A service platform beside a palletizer has two long edge channels, 190.5 mm high, whose flange tips face each other 703.4 mm apart, and it needs cross members between them at about 930 mm pitch, 120 a year. Their tops must be level with the edge channels' tops to carry a floor plate and a person with tools, 2 kN at any point. The two end members also take a rail post of 38 mm diameter on their outer face, and a 300 N push on the rail 1,094 mm above the member's top.

Floor load alone would allow a much smaller section: 2 kN in the middle of 0.7 m gives 352 Nm, only about 3 MPa here. The rail post decides. The push makes 300 x 1.094 = 328 Nm at the member's top, and a deep web lets the post be welded over nearly its full height. The flat of the back is 154 mm high and starts 18 mm below the top, so the couple is then only 300 x 1.112 / 0.154 = 2.2 kN.

The member is therefore an S235 channel of 190.5 x 50.8 x 7.94 mm, as high as the edge channels. Rolled channels come 177.8 or 203.2 mm high, or 180 or 200 mm, but not 190.5 mm, so it is folded from 7.94 mm plate with an inside radius of 10 mm. The program draws the corners square; folded, the two at the back are 18 mm round outside. Top and bottom come level without packing.

It is sawn square to 703.4 mm, so it fits between the flange tips and needs no coping. The flat back can face outward at the platform's ends and take the post. All four pieces are alike, without holes, and are welded in.

CAD program (CadQuery, mm):

```python
"""Short deck channel."""

import cadquery as cq

T8 = 7.94
DECK_CHANNEL = (190.5, 50.8, T8)
POST = 203.2
POST_X = 918.4
TOWER_X = POST_X + POST / 2
DECK_X = -1825


def symmetric(*half):
    """The corners of a whole outline from those of its right half."""
    return [*half, *[(-x, y) for x, y in half[::-1]]]


def channel_section(plane, size):
    """The back lies on the plane's first axis, and the flanges point along the second."""
    w, h, wall = size
    corners = symmetric((w / 2, 0), (w / 2, h), (w / 2 - wall, h), (w / 2 - wall, wall))
    return cq.Workplane(plane).polyline(corners).close()


channel = channel_section("ZX", DECK_CHANNEL).extrude((-TOWER_X - DECK_X) / 2 - DECK_CHANNEL[1], both=True)

result = channel
```
